A stepper rotor is a pack of steel cups and ring magnets threaded on a shaft. Something must shut the pack from behind while its adhesive cures, and stay there for life. That is this part.

The shaft is 23.96 mm where it sits, straight for 4.6 mm behind the pack. The pack is 48.0 mm across. Later the stator, with a toothed bore of 48.2 mm, is lowered over the rotor from this end, on a guide mandrel over the shaft that keeps the teeth apart, and must not catch on the pack's edge. The stator also surrounds this part in use, so it must not draw flux from the teeth.

Measured from the pack's rear face, a fixed hub begins at 3.9 mm. It has a 35 mm hole, in which a bearing starts at 6.1 mm. The rotor turns at up to 1,500 rpm. Quantity: 5,000 a year.

A steel ring under the stator's teeth would carry flux and give no torque, so this one is aluminium, 6061-T6, turned from bar.

It holds by a press fit: a 23.92 mm bore on a 23.96 mm shaft. The hoop stress is about 0.04 / 24 x 69,000 = 115 MPa, under half the alloy's yield. A rim 1.5 mm thick would grip too briefly, so a 30 mm hub lengthens the bore to 4 mm. The hub enters the fixed part's 35 mm hole with 2.5 mm to spare all round, and stops 2.1 mm short of the bearing. The rim keeps 2.4 mm from the fixed hub.

The rim is 47.9 mm across, just inside the pack. Its rear edge tapers by 0.5 mm a side over 1.1 mm, which leads the stator's bore onto the rim. There the bore can still lie 0.15 mm off centre, and the pack allows only 0.1 mm, so it is the guide mandrel that must keep the bore clear of the last step, 0.05 mm high. A small chamfer starts the bore on the shaft.

The part in OpenSCAD (millimetres):

```openscad
// Rotor end ring. Pressed on behind the last cup: it keeps the pack shut, and its tapered rim leads the stator's bore toward the teeth.

$fn = 180;

ROTOR_D = 48;
ROTOR_BORE = 24;
GLUE_PLAY = 0.04;
END_RING_D = ROTOR_D - 0.1;
END_RING_T = 1.5;
END_RING_HUB = 30;
END_RING_L = 4;
END_RING_LEAD = [0.5, 1.1];
END_RING_BORE = ROTOR_BORE - GLUE_PLAY - 0.04;
STEP_CHAMFER = 0.3;

bore = END_RING_BORE / 2;
r = END_RING_D / 2;
hub = END_RING_HUB / 2;
narrower = END_RING_LEAD[0];
lead = END_RING_LEAD[1];

// A closed outline of (radius, z), to be revolved about z.
module half_section() {
    polygon([
        [bore + STEP_CHAMFER, 0],
        [r, 0],
        [r, END_RING_T - lead],
        [r - narrower, END_RING_T],
        [hub, END_RING_T],
        [hub, END_RING_L],
        [bore, END_RING_L],
        [bore, STEP_CHAMFER]
    ]);
}

rotate_extrude() half_section();
```
